- Carries the magnets of a small motor and closes their field; passes the torque to an aluminium shaft.
- Millimetres from the magnets' rear ends, z = 0; angles from the drive pin.
- Magnets: twenty arcs, 37.2 inside, 41.2 outside, 10.5 long, 15.5° wide, bonded on, north and south in turn. One is centred at 0°.
- Stator bore: 42.
- Shaft: 31.96 seat; a 34 collar stops the yoke at z 11.3. A 2 mm pin stands 1 mm out of the seat at 0°, z 5.25.
- A fixed bearing hub, 36 across, ends at z −0.6.
- Loads: 1.24 N m peak, to be held by the pin alone if the bond fails; 3,190 rpm.
- 1,000 a year, in air of −5 to 55 °C.

The field has to pass through this ring, so it is mild steel, zinc plated. It is turned from tube, with bore and magnet seat in one chucking so that the air gap stays even.

Half a magnet's flux turns sideways in the yoke. Half a magnet is 2.5 mm wide at its foot, and the wall is 2.58 mm thick, so the steel works at about the magnet's own flux density, well below saturation.

The seat is 37.16 mm, with 0.02 mm all round for adhesive. At the front a 39 mm lip, 0.8 mm high, lines the magnets up. It covers less than half their thickness, clear of the air gap.

The bore is 32 mm, bonded on the shaft. A broached keyway, 2.1 mm wide and 1.3 mm deep, takes the pin, which presses on it with 78 N at peak torque. It lies under the middle of a magnet, where the flux parts to either side and the thinner wall does no harm.

CAD program (build123d, mm):

```python
"""Rotor yoke."""

from build123d import *

LEAD_IN = 0.3
EDGE = 0.2
GLUE_PLAY = 0.04
STATOR_BORE = 42
SHEET = 0.35
SHEETS = 30
STACK_H = SHEET * SHEETS  # height of the stator's stack of sheets, and length of the magnets
AIR_GAP = 0.4
MAGNET_T = 2
ROTOR_D = STATOR_BORE - 2 * AIR_GAP
YOKE_D = ROTOR_D - 2 * MAGNET_T
YOKE_BORE, LIP_D, LIP_H = 32, 39, 0.8
KEYWAY = (2.1, 1.3)
YOKE_SKIN = [(YOKE_D - GLUE_PLAY, 0, EDGE), (YOKE_D - GLUE_PLAY, STACK_H), (LIP_D, STACK_H), (LIP_D, STACK_H + LIP_H, EDGE)]
YOKE_HOLE = [(YOKE_BORE, STACK_H + LIP_H, LEAD_IN), (YOKE_BORE, 0, LEAD_IN)]


def outline(corners, plane=Plane.XY):
    """A polygon of (x, y) corners; a third size breaks the corner: a chamfer, or a radius if negative."""
    with BuildSketch(plane) as shape:
        with BuildLine():
            Polyline([c[:2] for c in corners], close=True)
        make_face()
        for x, y, size in (c for c in corners if len(c) == 3):
            corner = shape.vertices().sort_by_distance((x, y))[0]
            if size > 0:
                chamfer(corner, size)
            else:
                fillet(corner, -size)
    return shape.sketch


def half_section(corners):
    """The half section of a round piece, from (diameter, z) corners."""
    return outline([(d / 2, *rest) for d, *rest in corners], Plane.XZ)


with BuildPart() as part:
    revolve(half_section(YOKE_SKIN + YOKE_HOLE), Axis.Z)
    with BuildSketch():
        Rectangle(YOKE_BORE / 2 + KEYWAY[1], KEYWAY[0], align=(Align.MIN, Align.CENTER))
    extrude(amount=STACK_H + LIP_H, mode=Mode.SUBTRACT)

result = part.part
```
